We need the pivot pin for a pair of scissors, 500,000 a year. It joins two flat steel blades for good, lets both turn, and keeps a spring pressed against them.

Take z = 0 as the face under the head, with the pin running toward -z. It bears in a seat 8.1 mm across and 0.2 mm deep. The blades have 4.1 mm holes and fill z = 0 to -3.4, with ±0.02 mm on each blade's 1.7 mm. Next comes a disc spring, 8 mm across with a 4.2 mm bore. It must end up 0.4 mm high, and never outside 0.30 to 0.50. A plain washer, 2.7 x 8 x 0.8 mm, covers it and must be held at a fixed height.

Keep within 2.3 mm above z = 0 and below z = -5.7 put nothing. The cut loads the pin with up to 900 N in shear where the blades meet, at z = -1.7. The spring pulls with up to 130 N. Damp hands, indoors.

The spring's height depends on one length, so I make a shoulder rivet whose 4 mm shank is 3.4 + 0.4 = 3.8 mm long. Headed to ±0.06 mm, with ±0.02 from each blade, it keeps the spring between 0.30 and 0.50 mm.

Annealed 304 resists damp and is soft enough to cold head and roll over. The shank is solid where the blades meet: 900 / 12.6 = 72 MPa in shear, against a yield near 120.

A 2.6 mm tail passes through the washer, which rests on the shoulder. The tail is hollow, 1.8 mm inside, so only a 0.4 mm wall has to roll out to 3.8 mm. The hollow starts 0.3 mm past the shoulder, which keeps the shank solid. I hold the riveting force to 600 N, or 107 MPa on the 5.6 mm² shoulder, so the length stays true.

The domed head is 7.6 mm across and 1.7 mm high. The rolled tail ends at z = -5.0, inside the limit.

CAD program (CadQuery, mm):

```python
"""Rivet. The rivet as set, or as headed with a straight tail of tail_l. The head bears at z = 0."""

import math

import cadquery as cq

STRIP = 2
FACE_STOCK = 0.1           # ground off the inner face
BLADE_T = STRIP - FACE_STOCK
SEAT_H = 0.2               # depth of the seat in each blade's outer face, for the head or the spring
SPRING_H = 0.4
WASHER_T = 0.8
HEAD_D, HEAD_H, HEAD_RIM = 7.6, 1.7, 0.4
SHANK_D, TAIL_D, LEAD_IN = 4, 2.6, 0.1         # to suit the spring's and the washer's bore
SHANK_L = 2 * (BLADE_T - SEAT_H) + SPRING_H    # the shoulder fixes the preload
HOLLOW_D, HOLLOW_FLOOR = 1.8, 0.3              # the tail is a tube from 0.3 past the shoulder, so it rolls over lightly
CLINCH_D, CLINCH_H, CLINCH_R = 3.8, 0.4, 0.3   # the tail as rolled over the washer
tail_l = None

# Domed head
dome_h = HEAD_H - HEAD_RIM
dome_r = ((HEAD_D / 2) ** 2 + dome_h ** 2) / (2 * dome_h)
dome_z = HEAD_H - dome_r   # centre of the dome's sphere
dome_a = math.asin((HEAD_D / 2 - HEAD_RIM) / (dome_r - HEAD_RIM))  # from the axis to the rim's fillet
rivet = (
    cq.Workplane("XZ")
    .moveTo(0, HEAD_H)
    .threePointArc(
        (dome_r * math.sin(dome_a / 2), dome_z + dome_r * math.cos(dome_a / 2)),
        (dome_r * math.sin(dome_a), dome_z + dome_r * math.cos(dome_a)),
    )
    .tangentArcPoint(
        (HEAD_D / 2, dome_z + (dome_r - HEAD_RIM) * math.cos(dome_a)), relative=False
    )
    .lineTo(HEAD_D / 2, 0)
    .lineTo(0, 0)
    .close()
    .revolve(360, (0, 0), (0, 1))
)

# Shank, with a lead-in at its shoulder, and tail
shank = cq.Workplane("XY").circle(SHANK_D / 2).extrude(-SHANK_L).edges("<Z").chamfer(LEAD_IN)
tail = (
    cq.Workplane("XY", origin=(0, 0, -SHANK_L))
    .circle(TAIL_D / 2)
    .extrude(-(tail_l or WASHER_T))
)
if tail_l:
    tail = tail.edges("<Z").chamfer(LEAD_IN)
else:
    # The tail is rolled over the washer, and clamps it to the shoulder
    tail = tail.union(
        cq.Workplane("XY", origin=(0, 0, -SHANK_L - WASHER_T))
        .circle(CLINCH_D / 2)
        .extrude(-CLINCH_H)
    )
rivet = rivet.union(shank).union(tail)

# Hollow of the tail
rivet = rivet.cut(
    cq.Workplane("XY", origin=(0, 0, -SHANK_L - HOLLOW_FLOOR))
    .circle(HOLLOW_D / 2)
    .extrude(-SHANK_L)
)
if not tail_l:
    rivet = rivet.faces("<Z").edges().fillet(CLINCH_R)

result = rivet
```
